A gripper's frame hangs from a robot flange. Two long members, one on each side, join its centre plate to its end plates. Positions are along the member from its middle, and down from the flange face.

- Centre plate: 20 mm thick, top at 0, from −120 to 120; M8 screws at ±85, 10 down
- Cross members at ±112.5, from 20 to 96 down; M6 screws 34 and 58 down
- End plates at ±588, from 44 to 120 down. M6 screws enter the member's ends 53 and 111 down, 6 mm from the face that meets the centre plate.
- A moving piston rod passes under the middle, 129 down.
- Each end carries about 300 N at ±558.
- The gripper's mass comes off the payload.
- 1,000 a year

The load is small, so stiffness and mass decide. A plate on edge is deep where it counts and is cut in one pass: 12 mm 6061 aluminium, laser-cut. Twelve millimetres just takes M6 threads in the ends, with the screws in the middle of the thickness.

The depth follows the bending. It is 120 mm over the centre plate and falls to 76 mm at the ends, where it meets the end plates. The lower edge is straight, 9 mm above the piston rod.

Fifteen holes of 48 mm, at 75 mm pitch, take out 0.9 kg of 3.9. The worst section is the hole next to the centre plate, where 300 N × 408 mm gives less than 10 MPa. The pitch leaves solid webs where the cross members are screwed on, and 39 mm of metal at each end for the threads.

CAD program (FreeCAD, mm):

```python
"""Side rail."""

import FreeCAD as App
import Part
from FreeCAD import Vector

PITCH = {3: 0.5, 4: 0.7, 5: 0.8, 6: 1, 8: 1.25, 10: 1.5, 12: 1.75, 16: 2, 20: 2.5}
CLEARANCE = {3: 3.4, 4: 4.5, 5: 5.5, 6: 6.6, 8: 9, 10: 11, 12: 13.5, 16: 17.5, 20: 22}
FRAME_X, FRAME_Y, FRAME_T, FRAME_TOP, FRAME_BOTTOM = 245, 600, 12, -44, -120
CENTRE_Y = 120
CENTRE_T = 20
CROSS_Y = 112.5
LIGHTENING_D = 48
RAIL_PITCH = 75
FRAME_MID = (FRAME_TOP + FRAME_BOTTOM) / 2
INNER_X, INNER_Y = FRAME_X - FRAME_T, FRAME_Y - FRAME_T


def four(u, v, centre=(0, 0)):
    return [(centre[0] + a * u, centre[1] + b * v) for a, b in ((1, 1), (-1, 1), (-1, -1), (1, -1))]


def row(pitch, count):
    return [pitch * (k - (count - 1) / 2) for k in range(count)]


def rods(d, spots):
    """Rods along X through the rail's thickness, at spots (y, z)."""
    return [Part.makeCylinder(d / 2, FRAME_T, Vector(INNER_X, y, z), Vector(1, 0, 0)) for y, z in spots]


def tap(size, length, grip, head, way):
    """Threads two pitches past the screw's tip, and the tap drill three pitches further."""
    r, pitch = size / 2, PITCH[size]
    end, floor = length + 2 * pitch, length + 5 * pitch
    start = head + way * grip
    thread = Part.makeCylinder(r, end - grip, start, way)
    drill = Part.makeCylinder(r - pitch / 2, floor - grip, start, way)
    return thread.fuse(drill)


RAIL_TOP_SCREWS = [(y, -CENTRE_T / 2) for y in (-85, 85)]
RAIL_CROSS_SCREWS = four(CROSS_Y, 12, (0, -46))
END_SCREWS = [(FRAME_X - FRAME_T / 2, FRAME_MID + v) for v in (-29, 29)]

half = [(INNER_Y, FRAME_BOTTOM), (INNER_Y, FRAME_TOP), (CENTRE_Y, 0)]
outline = [Vector(INNER_X, y, z) for y, z in half + [(-y, z) for y, z in half[::-1]]]
part = Part.Face(Part.makePolygon(outline + outline[:1])).extrude(Vector(FRAME_T, 0, 0))

tools = rods(LIGHTENING_D, [(y, FRAME_MID) for y in row(RAIL_PITCH, 15)])
tools += rods(CLEARANCE[8], RAIL_TOP_SCREWS)
tools += rods(CLEARANCE[6], RAIL_CROSS_SCREWS)
for side in (1, -1):
    for x, z in END_SCREWS:
        tools.append(tap(6, 25, FRAME_T, Vector(x, side * FRAME_Y, z), Vector(0, -side, 0)))

result = part.cut(tools)
Part.show(result)
```
